Design the pivot for the middle joint of a prosthetic finger. Four ears in a row have 7.0 mm bores: counted from the first outer face, they lie at 0 to 1.9, 2.0 to 3.9, 11.9 to 13.8 and 13.9 to 15.8 mm. The outer two belong to one titanium segment and the inner two to the other, which turns 97 degrees against it. A return spring with a 7.3 mm inside diameter sits in the gap. The joint carries 6.9 kN across the pivot, shared by both sides. An M3 screw with a 5 mm shank and a head 1 mm high closes it from the far side, and the pivot must not turn while that is driven. Over both heads the joint should stay below 20 mm. It is oiled lightly and gets washed; the yearly need is 400.

Brass C360 turns quickly and runs well against titanium, provided that it can bear the load. Either segment's pair of ears gives 6,900 / (2 x 1.9 x 7) = 259 MPa, against a yield of about 310. It passes, but without much in hand, so the barrel fills the bores over their whole length.

It is 6.96 mm in diameter, which leaves 0.04 mm for turning. Under the head a land of 7.02 mm, as long as the first ear is thick, presses into that ear. This keeps the barrel still while the screw is driven. The far end runs 0.3 mm past the last ear, so its lead-in chamfer takes no bearing length.

The head is 11 mm across and only 1 mm high with its crown. With the screw's head the joint measures 18.2 mm. Where the M3 thread hollows it, the barrel has 31 mm² left, and 3,450 N shears it with 111 MPa.

The part in FreeCAD (millimetres):

```python
"""Middle barrel. Z starts at the underside of the head, 0.05 mm outside the first ear's outer face, and runs toward the screw."""

import FreeCAD as App
import Part
from FreeCAD import Vector

BARREL_PLAY, BARREL_GRIP, BARREL_LEAD = 0.04, 0.02, 0.3  # a land under the barrel's head is tight in the first ear, and its lead-in lies beyond the last
CAP_D, CAP_RIM, CAP_CROWN, CAP_PLAY = 11.0, 0.7, 0.3, 0.05
PIVOT_THREAD = 3.0
PIVOT_DRILL = 2.5
PIVOT_THREAD_LENGTH = 5.0


class PIP:
    half = 7.9
    ear_t = 1.9
    bore = 7.0


def cap():
    """Returns a binding post's head, below the XY plane."""
    rim = CAP_D / 2
    crown_r = (rim**2 + CAP_CROWN**2) / (2 * CAP_CROWN)
    crown = Part.makeSphere(crown_r, Vector(0, 0, crown_r - CAP_RIM - CAP_CROWN))
    return Part.makeCylinder(rim, 3, Vector(0, 0, -3)).common(crown)


def barrel_length(hinge):
    return CAP_PLAY + 2 * hinge.half + BARREL_LEAD


hinge = PIP
length = barrel_length(hinge)

barrel = Part.makeCylinder((hinge.bore - BARREL_PLAY) / 2, length)
land = Part.makeCylinder((hinge.bore + BARREL_GRIP) / 2, hinge.ear_t)
tube = cap().multiFuse([barrel, land]).removeSplitter()

end = [e for e in tube.Edges if e.CenterOfMass.z > length - 1e-4]
tube = tube.makeChamfer(BARREL_LEAD, end)

top = Vector(0, 0, length)
down = Vector(0, 0, -1)
tube = tube.cut(Part.makeCylinder(PIVOT_THREAD / 2, PIVOT_THREAD_LENGTH + 1, top, down))
tube = tube.cut(Part.makeCylinder(PIVOT_DRILL / 2, length - 1.5, top, down))

result = tube
Part.show(result)
```
